This gear drives the axle gear in a robot vacuum's wheel gearbox, so it sees the highest tooth load of the intermediate gears. We need 200,000 a year.

Measured up from the lower thrust face:
- Pin: fixed, steel, 3 mm.
- Upper support: a 5.8 mm boss round the pin, with its thrust face at 8.3 mm.
- Input: 12-tooth pinion, module 0.8, 20°, shifted +0.3, centre distance 18.64 mm, from 0.2 to 4.3 mm. Reduction 2.83. Below 0.2 mm the same neighbour has a wheel that comes within 7.1 mm of this pin's axis.
- Output: 35-tooth wheel, module 1, unshifted, centre distance 23.8 mm, from 4.5 to 9.8 mm. Reduction 2.92.
- Load: 74 N at the output teeth at stall; about 400 rpm in use, greased.

The output teeth have to reach 9.8 mm, but the upper thrust face lies at 8.3 mm. So the pinion is bored out at its top, 6.8 mm wide and about 2 mm deep, and the fixed boss dips into it. About 1.65 mm of material stays under the tooth roots at the mouth.

The ratios give 34 teeth on the wheel and 12 on the pinion. The pinion is shifted by +0.3 to suit the 23.8 mm centre and to avoid undercut. At stall its teeth see 74 / (5.3 x 1 x 0.3) = 47 MPa, which acetal takes for short spells, so a moulded gear will do.

The wheel starts 0.7 mm above the lower thrust face, clear of the neighbour's wheel. Its underside is cored to a 1.8 mm web. Three pads bring the gates down near the hub's end but keep them 0.4 mm behind it. The bore is 3.1 mm, with 0.15 mm of end float each way.

CAD program (build123d, mm):

```python
"""Gear C, pinion up. z = 0 is the hub's lower end, 0.15 mm (the end float) above the lower thrust face that the brief measures from."""

from functools import cache
from math import acos, cos, degrees, pi, radians, sin, tan
from build123d import *

STAGES = [(0.6, 12, 30), (0.7, 12, 31), (0.8, 12, 34), (1.0, 12, 35)]
PRESSURE_ANGLE = 20
PINION_SHIFT = 0.3  # modules
BACKLASH = 0.12  # modules, in each mesh
WHEEL_LEVELS = [(50.3, 52.6), (53.1, 55.7), (56.2, 59.5), (60, 65.3)]  # faces of gears A, B, C and the main gear
PINION_OVERHANG = 0.3  # a pinion is wider than its wheel
GEAR_BORE, GEAR_HUB_D, GEAR_WEB, GEAR_RIM = 3.1, 5.8, 1.8, 1.8
GATES, GATE_PAD_D, GATE_PAD, GATE_PIP, GATE_R, MAIN_GATE_R = 3, 2.2, 0.15, 0.4, 3.9, 10.2
GEAR_FLOAT = 0.15  # at each end of a hub
PIN_BOSS_D = 5.8
PIN_BOSS_TOP = [50.1, 53.5, 55.5]  # in the base
PIN_BOSS_UNDER = [58.5, 63.8, 63.8]  # in the cover
DRAFT = 1.5
RIB_DRAFT = 0.7
BOX_WALL = 1.8
BOX_FOOT = 48
BOX_FLOOR = BOX_FOOT + BOX_WALL
BUSH_LENGTH = 3.9
LOWER_BUSH = BOX_FLOOR - BUSH_LENGTH
MAIN_HUB_FOOT = LOWER_BUSH + BUSH_LENGTH + GEAR_FLOAT  # the main gear's hub takes the thrust against both bushes


def polar(radius, angle, about=(0, 0)):
    return about[0] + radius * cos(radians(angle)), about[1] + radius * sin(radians(angle))


def drafted(sketch, start, end, draft=DRAFT, mode=Mode.ADD):
    """Extrudes a plan from one level to another, narrowing on the way."""
    faces = [Pos(0, 0, start) * face for face in sketch.faces()]
    for face in faces:
        extrude(face if face.normal_at().Z * (end - start) > 0 else -face, abs(end - start), taper=draft, mode=mode)


def boss(at, diameter, start, end, draft=RIB_DRAFT, mode=Mode.ADD):
    """A round boss that narrows from its root at start."""
    plane = Plane((*at, start), z_dir=(0, 0, end - start))
    tip = diameter / 2 - abs(end - start) * tan(radians(draft))
    add(Solid.make_cone(diameter / 2, tip, abs(end - start), plane) if draft else Solid.make_cylinder(tip, abs(end - start), plane), mode=mode)


def cored(at, diameter, mouth, floor, draft=0, lead_in=0):
    """A cored hole, with a lead-in at its mouth."""
    boss(at, diameter, mouth, floor, draft, Mode.SUBTRACT)
    if lead_in:
        boss(at, diameter + 2 * lead_in, mouth, mouth + (1.5 if floor > mouth else -1.5) * lead_in, 45, Mode.SUBTRACT)


def teeth_plan(module, count, shift, first, thinner=0):
    """Involute spur teeth, the first one centred on the angle first; thinner, in modules, comes off their thickness and their tips."""
    pitch, alpha = module * count / 2, radians(PRESSURE_ANGLE)
    base, tip, root = pitch * cos(alpha), pitch + module * (1 + shift - thinner), pitch - module * (1.25 - shift)
    thickness = module * (pi / 2 + 2 * shift * tan(alpha) - BACKLASH / 2 - thinner)

    def half(radius):
        roll = acos(min(base / radius, 1))
        return degrees(thickness / (2 * pitch) + tan(alpha) - alpha - tan(roll) + roll)

    start, step = max(base, root + 0.3 * module), 360 / count
    flank = [start, (start + tip) / 2, tip]
    foot = min(half(start) + degrees(0.15 * module / root), step / 2 - 0.5)
    edges = []
    for angle in (first + k * step for k in range(count)):
        edges += [
            Edge.make_line(polar(root, angle - foot), polar(start, angle - half(start))),
            Edge.make_three_point_arc(*[polar(r, angle - half(r)) for r in flank]),
            Edge.make_three_point_arc(*[polar(tip, angle + way * half(tip)) for way in (-1, 0, 1)]),
            Edge.make_three_point_arc(*[polar(r, angle + half(r)) for r in flank[::-1]]),
            Edge.make_line(polar(start, angle + half(start)), polar(root, angle + foot)),
            Edge.make_three_point_arc(*[polar(root, angle + turn) for turn in (foot, step / 2, step - foot)]),
        ]
    return Face(Wire(edges))


def pinion_plan(stage, thinner=0):
    return teeth_plan(*STAGES[stage][:2], PINION_SHIFT, 0, thinner)


def wheel_plan(stage):
    module, _, count = STAGES[stage]
    return teeth_plan(module, count, 0, 180 + 180 / count)


def rim_bore(stage):
    module, _, count = STAGES[stage]
    return module * (count - 2.5) - 2 * GEAR_RIM


GEAR_FOOT = [top + GEAR_FLOAT for top in PIN_BOSS_TOP]


def gate_places(stage):
    """Where a stage's wheel is filled: the ends of three pads on its web, outside the thrust faces and sunk so far that a gate's pip touches nothing."""
    if stage < len(GEAR_FOOT):
        radius, level = GATE_R, min(GATE_PIP, WHEEL_LEVELS[stage][1] - GEAR_WEB - GEAR_FOOT[stage] - GATE_PAD)
    else:
        radius, level = MAIN_GATE_R, WHEEL_LEVELS[stage][1] - MAIN_HUB_FOOT - GATE_PIP
    return [(*polar(radius, k * 360 / GATES), level) for k in range(GATES)]


def gate_pads(stage, web):
    for x, y, z in gate_places(stage):
        boss((x, y), GATE_PAD_D, web, z, 3)


@cache
def compound_gear(k):
    low, high = (z - GEAR_FOOT[k] for z in WHEEL_LEVELS[k])
    pinion_top = WHEEL_LEVELS[k + 1][1] + PINION_OVERHANG - GEAR_FOOT[k]
    hub_top = PIN_BOSS_UNDER[k] - GEAR_FLOAT - GEAR_FOOT[k]
    with BuildPart() as gear:
        drafted(wheel_plan(k), low, high, 0)
        drafted(pinion_plan(k + 1), high, pinion_top, 0)
        cored((0, 0), rim_bore(k), low, high - GEAR_WEB, 2)
        boss((0, 0), GEAR_HUB_D + 0.2, high - GEAR_WEB, 0)
        if hub_top > pinion_top:
            boss((0, 0), GEAR_HUB_D, pinion_top, hub_top)
        else:  # the cover's boss dips into the pinion
            cored((0, 0), PIN_BOSS_D + 1, pinion_top, hub_top, 2)
        cored((0, 0), GEAR_BORE, 0, hub_top, lead_in=0.3)
        gate_pads(k, high - GEAR_WEB)
    return gear.part


result = compound_gear(2)
```
